- A servo low in a robot hand's column works the ring finger's knuckle lever through this rod.
- It joins two bought ball link ends. Their ball centres must be 123 mm apart, with a little adjustment at assembly.
- Each end has an M2.5 female thread. Its mouth is 11 mm from the ball's centre, and the thread stops 4.5 mm from it.
- Load: up to 80 N at stall, push and pull alike. The ball links pass on no bending.
- The rod is in view, indoors, and is handled during service.
- One in each hand, 200 a year.

Pushing decides the size, because a slender rod buckles long before it yields. With 123 mm between balls, 2.5 mm steel wire holds π² x 193,000 x 1.92 / 123² = 240 N, three times the load. A 2 mm rod would hold only about 100 N.

The wire is also the right diameter for an M2.5 thread, so the rod is simply cut off and threaded at both ends. Stainless 304 stays clean under handling and needs no coating.

It is 113 mm long, so each tip stops 5 mm from a ball's centre and 6 mm of thread is engaged. The threads are 10 mm long. To set the length, the fitter can turn each link end 0.5 mm further on, or back it off a little. Chamfers of 0.25 mm start the thread.

The model, in CadQuery:

```python
"""Ring rod."""

import cadquery as cq

M25 = 2.5
END_GAP = 5
FINGERS = {  # place across the palm, knuckle height, root angle as drawn, servo axis (y, height), way of its tail, rod between ball centres
    "little": (-1.5, 52, 99, (-20, 38), (0, 0, -1), 101),
    "ring": (-0.5, 65, 104, (-1.5, 29), (0, 1, 0), 123),
    "middle": (0.5, 72, 100, (1.5, 61), (0, -1, 0), 98),
    "index": (1.5, 57, 99, (20, 70), (0, 0, -1), 74),
}
finger = "ring"

# M2.5 at both ends
rod = (
    cq.Workplane("XY")
    .circle(M25 / 2)
    .extrude(FINGERS[finger][-1] - 2 * END_GAP)
    .edges("%CIRCLE")
    .chamfer(0.25)
)

result = rod
```
